A drone's motor controller makes up to 7 W and has no moving air round it. Carry that heat down to the aluminium arm below.

Use the arm's top face as z = 0, with the arm's centre line as y = 0. The arm is 10 mm wide. A 1.5 mm plate lies on it, with a window 18 mm long and 9 mm wide. The controller's underside is at z = 11.5, and the board is 22 mm wide. Leave 2 mm below it for an insulating filler of 4 W/mK that is laid on wet.

Lengthwise from the window's centre, solder pins come down at -11 mm, and the board ends at +9 mm. Motor wires rise at y = 13 and beyond.

The part must come off again if the arm is changed. 1,600 a year.

The filler is the poor conductor in this path, so it needs area, while the window allows only a narrow foot. That makes a T. The section is constant, so it is sawn from an extruded aluminium profile and tumbled.

The head is 20 mm wide and 16 mm long. Through 2 mm of filler that is 1.6 K/W, or 11 K at 7 W. A head only as wide as the foot would more than double it. The foot is 8 mm wide, which leaves 0.5 mm each side in the window and 1 mm at each end. Its 5.5 mm of height costs only 1.5 K.

The total height of 9.5 mm leaves the 2 mm for filler. The head stays 3 mm from the wires. Fillets of 2 mm join foot and head, and the outer edges are rounded by 0.5 mm. The plain flat foot is bonded with heat-conducting silicone, which can be prised off.

The part in build123d (millimetres):

```python
"""Heat spreader. A T that takes a controller's heat through the top plate to its arm, which lies in the rotor's wash."""

from build123d import *

TUBE = 10
PLATE_T = 1.5
PLATE_FACE = TUBE / 2 + PLATE_T
SPACER_H = 10
POWER_Z = PLATE_FACE + SPACER_H
SPREADER_L = 16
SPREADER_FOOT, SPREADER_HEAD, SPREADER_FILLET, SPREADER_EDGE = 8, (20, 4), 2, 0.5
THERMAL_PAD_T = 2
SPREADER_H = POWER_Z - THERMAL_PAD_T - TUBE / 2

with BuildPart() as spreader:
    with BuildSketch(Plane.YZ) as section:
        Rectangle(SPREADER_FOOT, SPREADER_H, align=(Align.CENTER, Align.MIN))
        with Locations((0, SPREADER_H)):
            Rectangle(*SPREADER_HEAD, align=(Align.CENTER, Align.MAX))
        roots = section.vertices().group_by(Axis.Y)[1].sort_by(Axis.X)[1:3]
        fillet(section.vertices() - roots, SPREADER_EDGE)
        fillet(section.vertices().sort_by_distance((0, SPREADER_H - SPREADER_HEAD[1]))[:2], SPREADER_FILLET)
    extrude(amount=SPREADER_L / 2, both=True)

result = spreader.part
```
